The flag tells the controller of a swinging cassette elevator that it has reached a station. It turns with a pulley and interrupts slotted optical sensors fixed below.

Datum: the pulley rim's underside and the swing axis. Angles run anticlockwise from above.

- Pulley: a 35 mm hub passes down through the flag; two M3 threads on a 54 mm circle, at 16.1° and 196.1° in the load position.
- Sensors: at 0°, 180° and 270°. Each has a slot 5 wide centred on 41.5 mm radius, open at the top 21.8 below the datum, with its floor 30.8 below. Each can be shifted up to 13° either way round the axis, to set it.
- In the load position the beam at 270° must be cut.
- The signal may be true only within 1.5° of a station.
- Slow motion, 45°/s; no load but its own weight.
- 200 a year, dry cleanroom air.

A 1.5° window at about 42 mm radius allows little more than 2 mm of width. I therefore let only a 1.6 mm finger into the sensors, which with the sheet's thickness gives ±1.3°. A strip that narrow over the whole drop would bend easily, so the vane above it is 25 mm wide and ends 1.3 mm short of the sensors.

The finger is 8 long and reaches 28.5 mm down. It dips 6.7 mm into the slot and stays 2.3 off the floor. It sits at the vane's clockwise edge, where the flat vane, set at 40.5 mm, is 42.2 mm from the axis. That leaves at least 1 mm to the slot's sides.

The flag is one piece of 1.21 mm 5052-H32 sheet, laser cut and bent once with an inside radius of one thickness, which this alloy takes. A 64 mm ring with a 36 mm bore passes the hub and carries both screw holes. These are 3.4 mm wide, and their play can turn the flag 0.4°, more than the window has to spare, so each sensor is set to the flag once it is screwed on.

The model, in build123d:

```python
"""Swing flag. The vane hangs from the pulley on +x; in the load position the flag is turned 286.1° anticlockwise from here."""

import math
from build123d import *

UP = (0, 0, 1)
UNDER_FACE = (Align.CENTER, Align.CENTER, Align.MAX)


def polar(radius, angle):
    return radius * math.cos(math.radians(angle)), radius * math.sin(math.radians(angle))


def bolt_circle(diameter, count, start=0):
    return [polar(diameter / 2, start + 360 * k / count) for k in range(count)]


SHEET = 1.21
CLEAR = {2.5: 2.9, 3: 3.4, 4: 4.5, 5: 5.5, 6: 6.6, 8: 9}
PULLEY_HUB_D = 35
SWING_VANE_R, SWING_VANE_W, VANE_DROP = 40.5, 25, 28.5
SWING_FLAG_CIRCLE = 54
FINGER_W = 1.6
FINGER_L = 8
FLAG_RING_D, FLAG_RING_BORE = SWING_FLAG_CIRCLE + 10, PULLEY_HUB_D + 1


def seat(at, way):
    """A place on a face: z points out of the face."""
    return Location(Plane(origin=at, z_dir=way))


def level(points, z):
    return [(x, y, z) for x, y in points]


def block(xs, ys, zs, mode=Mode.ADD):
    with Locations((sum(xs) / 2, sum(ys) / 2, sum(zs) / 2)):
        Box(xs[1] - xs[0], ys[1] - ys[0], zs[1] - zs[0], mode=mode)


def about(size, middle=0):
    return middle - size / 2, middle + size / 2


def holes(points, way, d, depth):
    with Locations(*[seat(at, way) for at in points]):
        Cylinder(d / 2, depth, align=UNDER_FACE, mode=Mode.SUBTRACT)


def edges_at(part, axis, *points):
    """The edges along an axis that pass through the given points."""
    return [e for e in part.edges().filter_by(axis) if any((e.center() - Vector(p)).cross(axis.direction).length < 0.01 for p in points)]


def bend(part, axis, inside, outside, thickness):
    """Rounds a corner of sheet to an inside radius of one thickness."""
    fillet(edges_at(part, axis, *inside), thickness)
    fillet(edges_at(part, axis, *outside), 2 * thickness)


inside, outside = about(SHEET, SWING_VANE_R)
with BuildPart() as flag:
    block((0, outside), about(SWING_VANE_W), (-VANE_DROP, 0))
    block((0, inside), about(SWING_VANE_W), (-VANE_DROP, -SHEET), Mode.SUBTRACT)
    bend(flag, Axis.Y, [(inside, 0, -SHEET)], [(outside, 0, 0)], SHEET)
    block((0, outside), (FINGER_W - SWING_VANE_W / 2, SWING_VANE_W / 2), (-VANE_DROP, FINGER_L - VANE_DROP), Mode.SUBTRACT)
    Cylinder(FLAG_RING_D / 2, SHEET, align=UNDER_FACE)
    holes([(0, 0, 0)], UP, FLAG_RING_BORE, SHEET)
    holes(level(bolt_circle(SWING_FLAG_CIRCLE, 2, 90), 0), UP, CLEAR[3], SHEET)

result = flag.part
```
